- Sliding valve stem that lets liquid out of a pipette: first by gravity, then under pump pressure.
- Datum: the valve block's front face, rearward positive, stem at rest. Travel 5.
- Bore: land 4 H7 from 2.8 to 13.5, with a 20° conical seat at each end. Pump air enters at 8.5. In front is a vent; behind, a chamber of at least Ø6.4, closed at 24.5, leads to the pipette.
- O-rings 3 x 1: the rear one shuts the chamber at rest, centred at 14.65. The front one shuts the vent at full travel, centred at -3.35 at rest.
- Trigger: bore Ø3.06 from -14.5 to -3.85; its end backs the front ring.
- Motor starts at 2.8 of travel. Before that the vent must be open; after it, pressure should rise by degrees.
- A spring pulls the stem forward with 2.6 N.
- Smallest flow: only what leaks past a close fit.
- 20,000 a year, for room air.

The metering is a matter of hundredths, so I turn the stem from 303 bar, which cuts cleanly and does not rust. Both needles are 3.98 h6, which leaves 0.02 to 0.04 of play in the land. That play sets the smallest flow.

Between them a 3 mm waist carries the pump's air. The rear needle clears the land at 1.9 of travel, then a 1.2 mm taper opens the way further. The front needle's longer taper of 2.4 enters the land at 1.7, and its full diameter closes the vent at 4.1. Gravity flow therefore comes first and pressure builds gradually. Both tapers lose 1 in 15 on diameter.

The rear ring sits in a 1.3 wide groove, backed by a Ø4.8 head that also stops the stem from leaving the block forwards. The front ring rests on a shoulder, and the Ø3.1 shank ahead of it presses into the trigger.

CAD program (build123d, mm):

```python
"""Dispense stem. Its gate needle meters the flow by gravity; once the motor runs, the vent needle meters the pressure."""

from build123d import *

TRAVEL = 5
LAND_D = 4
LAND_FROM = 2.8
LAND_TO = 13.5
DISPENSE_NEEDLES = ((4.1, 2.4), (1.9, 1.2))
NEEDLE_D = LAND_D - 0.02
NEEDLE_TAPER = 1 / 15
RING_BORE, CORD, GLAND, RING_SEATED = 3, 1, 1.3, 1.15  # a ring lies this far from the land when its seat squeezes it by 15 %
VENT_RING, GATE_RING = LAND_FROM - RING_SEATED - TRAVEL, LAND_TO + RING_SEATED  # the finger seats the one, the spring the other
SHANK_D = RING_BORE + 0.1
STEM_FROM = -14.5
STEM_TO = 16.5
WAIST_D = 3
RAMP_L = 0.6
POPPET_D = 4.8


def turned(*profile):
    """A solid about Z from (radius, z) corners."""
    with BuildPart() as body:
        with BuildSketch(Plane.XZ):
            Polygon(*profile, align=None)
        revolve(axis=Axis.Z)
    return body.part


def needle_profile(needles):
    """(radius, z) corners from the vent needle over the waist to the gate needle."""
    (shuts, vent_l), (opens, gate_l) = needles
    vent, gate = LAND_FROM - shuts, LAND_TO - opens
    corners = [(NEEDLE_D, vent), (NEEDLE_D - vent_l * NEEDLE_TAPER, vent + vent_l), (WAIST_D, vent + vent_l + RAMP_L),
               (WAIST_D, gate - gate_l - RAMP_L), (NEEDLE_D - gate_l * NEEDLE_TAPER, gate - gate_l), (NEEDLE_D, gate)]
    return [(d / 2, z) for d, z in corners]


needles = DISPENSE_NEEDLES

root, needle, head, shoulder, neck = SHANK_D / 2, NEEDLE_D / 2, POPPET_D / 2, VENT_RING + CORD / 2, GATE_RING + CORD / 2

result = turned((0, STEM_FROM), (root - 0.2, STEM_FROM), (root, STEM_FROM + 0.2), (root, shoulder), (needle, shoulder), *needle_profile(needles),
              (needle, neck - GLAND), (root, neck - GLAND), (root, neck), (head, neck), (head, STEM_TO - 0.3), (head - 0.3, STEM_TO), (0, STEM_TO))
```
